A servo motor's rotor has two rows of eight magnets, and each row needs a core that joins it to the shaft and closes its magnetic circuit.

- Shaft seat: 24.055 js5. A 5 x 5 x 40 key stands 2 mm proud and reaches 20 mm into each core.
- Magnets: 40° arcs, inner radius 18.53, 24 long, bonded on and banded afterwards. They must be placed evenly without a jig.
- The rows are offset by 7.5° from each other, on the one straight key.
- Both rows should use the same piece.
- Torque: 4.8 N m peak for each core, both ways, at up to 6,000 rpm.
- Needed: 24,000 a year.

Eight magnet places and a keyway in a constant section suit pressing and sintering, which form them without cutting. Sintered steel also carries the magnets' flux.

The core is 37 mm across, which leaves 0.03 mm for the bond, and is 24 mm long like the magnets. Eight ribs, 1.5 mm wide and 0.8 mm high, part them. The gap between two magnets is 1.6 mm at that radius, so each magnet has about 0.06 mm of room at a rib.

The magnet places stand 3.75° off the keyway. A core that is turned over has them 3.75° off the other way, which gives the 7.5° between rows from one tool.

The bore is ground to 24.03 H6, a light press of 0.007 to 0.03 mm on the seat. The keyway is 2.3 mm deep and clears the top of the key by 0.3 mm, so the key drives on its sides.

CAD program (CadQuery, mm):

```python
"""Rotor core."""

import cadquery as cq

STACK = 48
POLES = 8
SKEW = 7.5
CORE_D = 37
CORE_SEAT = 24
ROW = STACK / 2
CORE_KEY = (5, 5, 40)
SHAFT_KEYWAY = 3
PRESS = 0.025
RING_PRESS = 0.055
CORE_BORE = CORE_SEAT + RING_PRESS - PRESS


def keyed_bore(diameter, key, length):
    """A bore with a keyway toward +X, to the depth of ISO 773 for that key."""
    reach = diameter / 2 + key[1] - SHAFT_KEYWAY + 0.3
    keyway = (
        cq.Workplane("XY")
        .box(reach, key[0] + 0.03, length, centered=(False, True, False))
        .edges("|Z")
        .fillet(0.25)
    )
    return cq.Workplane("XY").circle(diameter / 2).extrude(length).union(keyway)


def core_body(length):
    """Low ribs part the magnets. They stand half the skew off the keyway, so a core that is turned over gives the second row."""
    ribs = (
        cq.Workplane("XY")
        .polarArray(CORE_D / 2, SKEW / 2 + 180 / POLES, 360, POLES)
        .rect(1.6, 1.5)
        .extrude(length)
    )
    return cq.Workplane("XY").circle(CORE_D / 2).extrude(length).union(ribs)


result = core_body(ROW).cut(keyed_bore(CORE_BORE, CORE_KEY, ROW))
```
